If a robot's elbow overruns at full speed, about 0.7 kJ must be taken up between a lug on the lower arm and an anvil on the elbow housing, 137 mm from the axis, without loading either casting beyond 90 kN. The part sits on a ledge that runs 15 mm out from the lug's flat side, which rises 21 mm above it and is 42 mm wide, with an M5 thread 8 mm from that side; the elbow motor's own 2,750 N m must not deform it. A fitter renews it after a blow, in a dusty, splashed plant. Each robot has two, so 800 are needed a year.

A short box tube that folds up endwise gives a nearly steady force and costs little more than a saw cut. I take 40 × 20 × 3 mm extruded 6063-T6, cut 42 mm long.

Its section is 40 × 20 − 34 × 14 = 324 mm², which yields at about 70 kN. I estimate 49 kN as the mean while it folds and 78 kN as the first peak, both still to be tested; the same tube in steel would go well past the 90 kN limit. At 49 kN, 0.7 kJ takes 14 mm. The motor pushes with 2,750/0.137 = 20 kN, which leaves the tube straight.

With 15 mm on the ledge, 27 mm stands free to fold. The screw holes lie in the supported part: 5.5 mm in the lower wall, and 9.5 mm in the upper one, through which the screw's head and the key pass. They leave 324 − 3 × (5.5 + 9.5) = 279 mm², which yields at about 60 kN: three times the motor's push, but less than the first peak that I estimate for the whole section. The tube may therefore start to fold at its screw, and the crush test must be made with the holes in and the tube screwed to its ledge, to show that the screw still comes out afterwards.

The part in OpenSCAD (millimetres):

```openscad
// Elbow buffer.

$fn = 96;

CLEAR_M5 = 5.5;
HEAD_M5 = 8.5;
BUFFER_W = 40;
BUFFER_H = 20;
BUFFER_WALL = 3;
BUFFER_L = 42;
BUFFER_SCREW_X = 8;

eps = 0.01;

module tube() {
    difference() {
        translate([0, -BUFFER_W / 2, 0])
            cube([BUFFER_L, BUFFER_W, BUFFER_H]);
        translate([-eps, BUFFER_WALL - BUFFER_W / 2, BUFFER_WALL])
            cube([BUFFER_L + 2 * eps, BUFFER_W - 2 * BUFFER_WALL, BUFFER_H - 2 * BUFFER_WALL]);
    }
}

// A hole through the wall whose lower face is at z.
module wall_hole(z, d) {
    translate([BUFFER_SCREW_X, 0, z - eps])
        cylinder(d = d, h = BUFFER_WALL + 2 * eps);
}

difference() {
    tube();
    wall_hole(BUFFER_H - BUFFER_WALL, HEAD_M5 + 1);
    wall_hole(0, CLEAR_M5);
}
```
